- Carries and turns one auger drum of a dredging robot. All positions run inward from the face that the drum's disc sits on.
- Disc: 10 mm thick, 54.3 mm bore, six M8 screws on a 78 mm circle.
- Twin-lip seal for a 50 mm shaft, at 13 to 23 mm.
- Two taper roller bearings of 45 mm bore, back to back, at 25 to 45 and 113 to 133 mm; an M45 × 1.5 nut, 12 mm wide, tightens them from the inner end.
- Motor shaft: 14-tooth spline, 12/24 pitch, from 110 to 149 mm, where its collar begins. The motor locates its own shaft and may take no side load.
- A rubber plug for a 33 mm bore closes the outer end.
- A jammed stone: 595 N·m, with 4.8 kN across the axis acting 227 mm inward.
- Sandy water outside the seal; 60 a year.

The jam decides the section. At the outer bearing's shoulder, 25 mm in, the side force bends the spindle with 4.8 kN × 202 mm = 970 N·m. A 45 mm journal with a 33 mm bore then sees 152 MPa of bending and 47 MPa of torsion, 172 MPa combined. Bar of 420, tempered to 500 MPa yield, carries that and can also be hardened where the seal runs.

Turning suits the shape, which steps outward in order of assembly: nut thread, journal, 50 mm seal land, then a 94 mm flange. The flange is 12 mm thick, so the disc's M8 screws find full threads. A 54 mm register centres the disc.

The inner end stops 2 mm short of the motor's collar, so the bearings alone fix the spindle and it floats on the spline. The spline is broached 41 mm deep into the wider 33 mm bore, which lets the broach run out.

Land and journal are ground together, so the seal runs true to the bearings.

CAD program (build123d, mm):

```python
"""Auger spindle. z = 0 is its inner end and z points outward; the face that the drum's disc sits on is at z = 147.
Sizes named ..._A or ..._AS are distances from the robot's middle plane."""

from collections import namedtuple
from math import cos, degrees, pi, radians, sin
from build123d import *

ZN = (0, 0, -1)
G14, G38, G12 = 13.16, 16.66, 20.96  # ISO 228 pipe threads
PITCH = {3: 0.5, 4: 0.7, 5: 0.8, 6: 1, 8: 1.25, 10: 1.5, 12: 1.75, G14: 1.337, G38: 1.337, G12: 1.814}
B32009, SHAFT_NUT = (45, 75, 20, 15.5), (45, 1.5, 65, 12)  # taper roller bearing: bore, outside, width, cup; its nut: thread, pitch, outside, width
HUB_SEAL = (50, 75, 10)
SEAT = 0.01
Spline = namedtuple("Spline", "teeth pitch_r bore_r r")  # ANSI B92.1; straight flanks
ORBITAL_SPLINE = Spline(14, 14.8, 13.8, 15.9)
SPLINED = 41
HUB_FLANGE_D = 94
HUB_FLANGE_T = 12
HUB_REGISTER = 54
HUB_PCD = 78
HUB_HOLLOW = 33
AUGER_COLLAR_A, SPINDLE_FLOAT = 131, 2  # the motor shaft's collars, and the gap from each to its spindle
SPINDLE_A = AUGER_COLLAR_A + SPINDLE_FLOAT
SPINDLE_BEARING_AS = (167, 235)
DISC_A = 280
DISC_T = 10
Bore = namedtuple("Bore", "at along d depth thread pitch sink ream", defaults=(0, 0, 0, False))


def polar(r, angle, centre=(0, 0)):
    return centre[0] + r * cos(radians(angle)), centre[1] + r * sin(radians(angle))


def ring(pcd, count, first=0, centre=(0, 0)):
    return [polar(pcd / 2, first + k * 360 / count, centre) for k in range(count)]


def spline(size, root=0, tip=0, play=0):
    """The corners of a spline; root and tip come off its radii, and play off each tooth's width."""
    def half_angle(r):
        return degrees((pi * size.pitch_r / size.teeth - 0.9 * (r - size.pitch_r) - play) / 2 / r)
    root, tip = size.bore_r - root, size.r - tip
    return [polar(r, k * 360 / size.teeth + way * half_angle(r)) for k in range(size.teeth) for r, way in ((root, -1), (tip, -1), (tip, 1), (root, 1))]


def tapped(at, along, d, thread, through=False, pitch=None):
    """A tapped hole: the tap passes a through hole by two pitches, and has three under it in a blind one."""
    pitch = pitch or PITCH[d]
    thread += 2.2 * pitch * through
    return Bore(at, along, d, round(thread + 3 * pitch, 1), round(thread, 1), pitch)


def tap_drill(hole):
    return round(hole.d - hole.pitch, 1)


def drill(holes):
    """Cuts drilled, tapped, reamed and countersunk holes into the part that is being built."""
    for hole in holes:
        r = (tap_drill(hole) if hole.thread else hole.d) / 2
        top = [(hole.sink / 2, 0), (hole.d / 2, (hole.sink - hole.d) / 2)] if hole.sink else [(hole.d / 2, 0)]
        step = [(hole.d / 2, hole.thread), (r, hole.thread)] if hole.thread else []
        face = Face(Wire.make_polygon([(x, 0, z) for x, z in [(0, 0), *top, *step, (r, hole.depth), (0, hole.depth + 0.6 * r)]]))
        add(Plane(hole.at, z_dir=hole.along).location * Solid.revolve(face, 360, Axis.Z), mode=Mode.SUBTRACT)


def outline(points, plane=Plane.XY, soften=fillet):
    """A closed sketch through the points; a third number rounds that corner."""
    with BuildSketch() as sketch:
        with BuildLine():
            Polyline([p[:2] for p in points], close=True)
        make_face()
        for x, y, size in (p for p in points if len(p) > 2):
            soften(sketch.vertices().sort_by_distance((x, y, 0))[0], size)
    face = sketch.sketch.face()
    return plane * (face if face.normal_at().Z > 0 else -face)


def section(points):
    """The half section (radius, z) of a turned piece; a third number chamfers that corner."""
    return outline(points, Plane.XZ, chamfer)


HUB_SPLINE = spline(ORBITAL_SPLINE, 0.1)
SPINDLE_FACE = DISC_A - SPINDLE_A
SPINDLE_LAND = (SPINDLE_BEARING_AS[1] + B32009[2] - SPINDLE_A, SPINDLE_FACE - HUB_FLANGE_T)
SPINDLE_RELIEF = (42.5, 15, 18.5)  # at the end of the nut's thread: diameter, from, to
SPINDLE_HOLES = [tapped((*p, SPINDLE_FACE), ZN, 8, HUB_FLANGE_T, True) for p in ring(HUB_PCD, 6)]

r, nut_r, journal, land, end = ORBITAL_SPLINE.bore_r, SHAFT_NUT[0] / 2, (B32009[0] + SEAT) / 2, HUB_SEAL[0] / 2, SPINDLE_FACE + DISC_T + 6
(shoulder, back), (relief, start, stop) = SPINDLE_LAND, SPINDLE_RELIEF
with BuildPart() as spindle:
    revolve(section([(r, 0, 0.5), (nut_r, 0, 1), (nut_r, start), (relief / 2, start), (relief / 2, stop), (journal, stop), (journal, shoulder), (land, shoulder, 0.5), (land, back),
                     (HUB_FLANGE_D / 2, back, 1), (HUB_FLANGE_D / 2, SPINDLE_FACE, 1), (HUB_REGISTER / 2, SPINDLE_FACE), (HUB_REGISTER / 2, end, 1),
                     (HUB_HOLLOW / 2, end, 0.5), (HUB_HOLLOW / 2, SPLINED), (r, SPLINED)]), Axis.Z)
    extrude(outline(HUB_SPLINE), SPLINED, mode=Mode.SUBTRACT)
    drill(SPINDLE_HOLES)

result = spindle.part
```
